A fitter presses this button to work a relay's contacts by hand. Depths run inward from the cover's roof.

- Guide: a 3.3 mm bore in the cover, ending in a cam: two opposite seats at 5.0 mm, a crest at 6.6 mm and, a quarter turn on, latching notches at 6.35 mm. Unlatching takes about 20 N mm.
- Lock: a pip on the roof, 3 mm high, 1.9 mm from the bore's axis and 5.4 to 8.8 mm along, must bar turning; cut off, it lets the button turn and latch.
- Inside go a spring, 1.8 x 6.1 mm, and a 1.85 mm plunger with a 1.2 mm nose. Only the nose may touch the armature's post, at 8.0 mm once the armature is home.
- Stroke 1.7 mm, at most 10 N.
- Room while unlatched: 13.5 mm sideways, 9.7 mm in front of the roof.
- No metal to touch; V-0; -40 to +70 C.
- 500,000 a year.

The button has to snap in, slide and perhaps latch, as one moulding. PA6 V0 suits it because the legs must flex.

The stem is 3.1 mm in diameter with a 2 mm bore. A 0.9 mm slit parts it into two legs, each with a barb that overlaps the guide by 0.4 mm. Each leg can close by 0.45 mm, so the barbs pass; once spring and plunger are inside, it cannot. The stem's mouth is then hot staked into a lip that retains the plunger. The bore is closed at the front, so no metal can be touched.

The stem ends 6.2 mm inside the roof, or 7.9 mm when pressed. That leaves 0.1 mm to the post, so only the nose pushes it.

The lever reaches 10.7 mm from the axis, past the pip that blocks it. It unlatches with about 2 N at its tip, and ends the stroke on the roof.

The part in CadQuery (millimetres):

```python
"""Test button. About its stem; y runs inward, and with the button at rest the cover's roof is at y = 1.5."""

import cadquery as cq

PLAY = 0.1  # of what fits into a moulding
BUTTON_Y = -2.4
LEVER_T = 2.2
LEVER_L = 10.7
LEVER_W = 3.1
HUB_D = 3.9
STEM_D, STEM_END, SLEEVE_D, SLEEVE_END = 3.1, 7.7, 5.3, 6.5
BARB_R, BARB_W, SLIT_Y, SLIT_W = 2.05, 1.2, 1.9, 0.9
BUFFER_D = 1.8
BUFFER_Y = -0.1
PLUNGER_D = 1.85
NOSE_D = 1.2
LIP_Y = 7
LIP_STOCK = 0.15


def across(y):
    """The plane square to the stem at y; it looks out of the cover."""
    return cq.Workplane("XZ", origin=(0, y, 0))


def turned(points):
    """A solid of revolution about the stem's axis from points (radius, y)."""
    return cq.Workplane("XY").polyline(points).close().revolve(360, (0, 0, 0), (0, 1, 0))


def stem_hollow(staked):
    """The bore for spring and plunger, its mouth hot staked into a lip, and the slit that parts the stem into two legs"""
    floor, bore, lip, end = (BUFFER_D + PLAY) / 2, (PLUNGER_D + 0.15) / 2, NOSE_D / 2 + PLAY, STEM_END + LIP_STOCK
    mouth = [(bore, LIP_Y), (lip, LIP_Y), (lip, LIP_Y + 0.4)] if staked else []
    slit = (
        cq.Workplane("ZY")
        .polyline([(SLIT_W / 2, SLIT_Y), (SLIT_W / 2 + 0.06, end), (-SLIT_W / 2 - 0.06, end), (-SLIT_W / 2, SLIT_Y)])
        .close()
        .extrude(STEM_D / 2 + 0.5, both=True)
        .edges("|X and <Y")
        .fillet(0.3)
    )
    return turned([(0, BUFFER_Y), (floor, BUFFER_Y), *mouth, (bore, end), (0, end)]).union(slit)


staked = True

stem, half, under = STEM_D / 2, LEVER_W / 2, BUTTON_Y + LEVER_T

# they keep the button in and ride on the sleeve's cam
barbs = turned(
    [(0, SLEEVE_END), (BARB_R, SLEEVE_END), (BARB_R, SLEEVE_END + 0.3), (stem, STEM_END), (0, STEM_END)]
).intersect(cq.Workplane("XY").box(BARB_W, 2 * STEM_END, SLEEVE_D))

lever = (
    across(under)
    .polyline([(0, -half), (LEVER_L - 1.4, -half), (LEVER_L, 0), (LEVER_L - 1.4, half), (0, half)])
    .close()
    .extrude(LEVER_T - 0.2)
    .edges("|Y")
    .edges(">>X[-2]")
    .fillet(0.4)
    .edges("|Y and >X")
    .fillet(0.3)
)
button = lever.union(across(under).circle(HUB_D / 2).extrude(LEVER_T)).edges("<Y").fillet(0.15)

# cross recess and arrow groove
arrow = [(2.2, -0.65), (LEVER_L - 1.7, -0.65), (LEVER_L - 1.1, 0), (LEVER_L - 1.7, 0.65), (2.2, 0.65), (2.7, 0)]
button = (
    button.cut(across(BUTTON_Y).rect(2.7, 0.8).extrude(-1.2))
    .cut(across(BUTTON_Y).rect(0.8, 2.7).extrude(-1.2))
    .cut(across(BUTTON_Y).polyline(arrow).close().extrude(-1.2))
)

button = (
    button.union(across(under).circle(stem).extrude(under - STEM_END - (0 if staked else LIP_STOCK)))
    .edges(cq.selectors.NearestToPointSelector((0, under, 0)))
    .fillet(0.25)
    .union(barbs)
    .cut(stem_hollow(staked))
)

result = button
```
